Eight spring-loaded fingers side by side close each pole of a 1600 A circuit breaker, and they need a contact face on the upper copper bar, which is 45.4 mm wide there. The fingers' silver-nickel pads, each 4.76 mm wide and 8 mm high with a crown of 15 mm radius, stand at a pitch of 5.6 mm; they press with about 42 N each on a plane 2.5 mm in front of the bar, along a line 6 mm above its lower edge, and roll up and down as the fingers rock. At the peak of a short circuit the loop of the current presses each on with a further 44 N. Separate arcing contacts, which begin 13 mm above that edge, make first and break last, but the face carries 200 A a finger for good and a short-circuit peak of 121 kA without welding; 30,000 are needed a year.

I use one pad for all eight fingers, a plain block 45 × 11 × 2.5 mm, so that there is a single piece to place and braze. It is sintered from silver and tin oxide, which resists welding against the fingers' silver-nickel when a peak of 121 / 8 = 15 kA goes through each. That peak drives each pair of contacts apart with about 72 N, but spring and loop hold them shut with 42 + 44 = 86 N.

A block of this alone can't be brazed reliably, because braze hardly wets tin oxide. Its back is therefore a layer of fine silver, 0.3 mm thick and sintered on with it, within the 2.5 mm; 2.2 mm of silver and tin oxide is left for the contact. The white silver side goes to the bar, as fine silver would weld more easily against the fingers.

The outer fingers' edges are 7 × 5.6 + 4.76 = 44 mm apart. At 45 mm the pad stands out 0.5 mm on each side, and still lies within the 45.4 mm of the bar.

In height it runs from 1 to 12 mm above the bar's lower edge. The finger pads cover 2 to 10 mm, so their crowns stay on silver as they roll, and 1 mm is left to the arcing contact.

The face is flat because the crowns are on the moving side. Silver is confined to 1.2 cm³ where the fingers touch; the bar behind it is copper.

The part in FreeCAD (millimetres):

```python
"""Fixed contact pad. The origin is in the middle of its back, which lies on the bar, 6.5 mm above the bar's lower edge; z points up and -y to the fingers.
FIXED_PAD_Z counts from the bottom of the breaker's case, 162 mm below that edge."""

import FreeCAD as App
import Part
from FreeCAD import Vector


FINGER_T = 4.76
FINGERS = 8
FINGER_PITCH = 5.6
PACK_W = (FINGERS - 1) * FINGER_PITCH + FINGER_T
FIXED_PAD_Z = (163, 174)
FIXED_PAD_T = 2.5  # with 0.3 of fine silver at the back, for the braze


width = PACK_W + 1
zs = FIXED_PAD_Z
height = zs[1] - zs[0]

pad = Part.makeBox(width, FIXED_PAD_T, height, Vector(-width / 2, -FIXED_PAD_T, -height / 2))

result = pad
Part.show(result)
```
